A 3D printer's head rolls on a beam, 20 (y) x 40 (z) mm, between two plates. This is the rear one. Datum: the beam's axis at the head's middle; x right, y rearward, z up.

- Wheels: M5 axles at x ±35, z ±26; spacers seat at y 11.5. The lower pair turn on eccentric bosses 7.1 across, centred 0.8 nearer x 0.
- Belts: toothed, 2 mm pitch, 6 wide, 1.4 thick, 26 N each. They arrive at y 10.3, from the right at z 10 and from the left at z -10. Each folds back under a clamp 12 x 21 with two M3 screws 13 apart, its teeth toward the plate.
- A warm motor, 42.3 square, passes through at x -5.5, z 43.
- An air duct hangs on two M3 screws at x ±10, z -28.
- Stops meet the plate at x ±43; a switch holder hooks on its left edge, z 25.5 to 33.
- One a year.

The stops set the width at 86, and the axles call for a plate from z -35 to 33. It is 5 thick, with a notch 43.3 wide in its top edge for the motor. That motor runs warm, so I use PETG rather than PLA.

The belts need most of the shape. Each comes through a window 8 high and folds round a rounded edge 6.8 across, which spares its cords a sharp bend. It then lies in a groove 1.4 deep in a raised pad. Five ribs at 2 mm pitch mesh with its teeth, so the 26 N doesn't depend on the clamp's friction alone.

Clamp and duct screws go into melted-in M3 inserts, because threads in plastic would wear each time a belt is changed or the duct comes off. The lower axle holes are 7.3, to let the eccentric bosses turn; the upper ones are 5.2 and locate the plate.

It is printed flat with the pads up, so ribs and grooves come out cleanly.

CAD program (CadQuery, mm):

```python
"""Head rear plate."""

import math
import cadquery as cq

SIDES = (-1, 1)
CELL = 20
HALF = CELL / 2
WALL = 5
AXLE_HOLE = 5.2
INSERT_D = 4
WHEEL_OFF = 6
MR105 = (5, 10, 4)
WHEEL_SHIM = (5.1, 7.6, 1)
SPACER_L = 7
WHEEL_HALF = MR105[2] + WHEEL_SHIM[2] / 2
PLATE_OFF = WHEEL_HALF + SPACER_L
CAM_THROW = 0.8
CAM_HOLE = 7.3
OVER_WIDE = CELL + WHEEL_OFF
NEMA = 42.3
BELT_W = 6
BELT_T = 1.4
HEAD_W = 86
HEAD_LOW = -35
HEAD_SHOULDER = 33
X_WHEEL_PITCH = 70
HEAD_FACE = PLATE_OFF + WALL
X_WHEELS = [(u * X_WHEEL_PITCH / 2, v * OVER_WIDE) for u in SIDES for v in SIDES]
FOLD_X = 29
CLAMP_X = 35
CLAMP_SIZE = (12, 21, 4)
CLAMP_PITCH = 13
BELT_GROOVE, BELT_RIB, BELT_RIBS, BELT_PITCH = BELT_W + 0.4, (0.9, 0.6), 5, 2
PAD_FACE = HEAD_FACE + 2
CLAMP_SEAT = PAD_FACE + BELT_T
FEED_X, FEED_Z = -5.5, 43
DUCT_SCREWS = [(-10, -28), (10, -28)]


def span(size, middle=0):
    return middle - size / 2, middle + size / 2


def block(x, y, z):
    """A box between two values of each of x, y and z."""
    size = [abs(b - a) for a, b in (x, y, z)]
    return cq.Workplane("XY", origin=(sum(x) / 2, sum(y) / 2, sum(z) / 2)).box(*size)


def holes(points, d, depth):
    """Tools for holes at (x, z), from the inner face of the plate outwards."""
    return cq.Workplane("XZ", origin=(0, PLATE_OFF, 0)).pushPoints(points).circle(d / 2).extrude(-depth)


w, notch = HEAD_W / 2, span(NEMA + 1, FEED_X)
plate = (
    block((-w, w), (PLATE_OFF, HEAD_FACE), (HEAD_LOW, HEAD_SHOULDER))
    .edges("|Y")
    .fillet(4)
    .cut(block(notch, (PLATE_OFF, HEAD_FACE), (FEED_Z - NEMA / 2 - 0.5, HEAD_SHOULDER)))  # the feeder motor passes here
)

# Each belt folds back through its window under a clamp. Its teeth face the plate, so the pad has the groove.
for side in SIDES:
    level = side * HALF
    pad_x = span(CLAMP_SIZE[0], side * CLAMP_X)
    pad = block(pad_x, (HEAD_FACE, CLAMP_SEAT), span(CLAMP_SIZE[1], level))
    groove = block(pad_x, (PAD_FACE, CLAMP_SEAT), span(BELT_GROOVE, level))
    ribs = (
        cq.Workplane("XZ", origin=(side * CLAMP_X, PAD_FACE, level))
        .rarray(BELT_PITCH, 1, BELT_RIBS, 1)
        .rect(BELT_RIB[0], BELT_GROOVE)
        .extrude(-BELT_RIB[1])
    )
    window = block((side * (FOLD_X - 8), side * FOLD_X), (PLATE_OFF, HEAD_FACE), span(BELT_W + 2, level))
    fold = (
        cq.Workplane("XY", origin=(side * FOLD_X, (PLATE_OFF + PAD_FACE) / 2, level - BELT_W / 2 - 1))
        .circle((PAD_FACE - PLATE_OFF - 0.2) / 2)
        .extrude(BELT_W + 2)
    )
    inserts = [(side * CLAMP_X, level + s * CLAMP_PITCH / 2) for s in SIDES]
    plate = (
        plate.union(pad)
        .cut(groove)
        .union(ribs)
        .cut(window)
        .union(fold)
        .cut(holes(inserts, INSERT_D, CLAMP_SEAT - PLATE_OFF))
    )

# Holes for wheel axles; the lower ones take the boss of an eccentric.
axles = [(x, z) for x, z in X_WHEELS if z > 0]
cams = [(x - math.copysign(CAM_THROW, x), z) for x, z in X_WHEELS if z < 0]
plate = (
    plate.cut(holes(axles, AXLE_HOLE, WALL))
    .cut(holes(cams, CAM_HOLE, WALL))
    .cut(holes(DUCT_SCREWS, INSERT_D, WALL))
)

result = plate
```
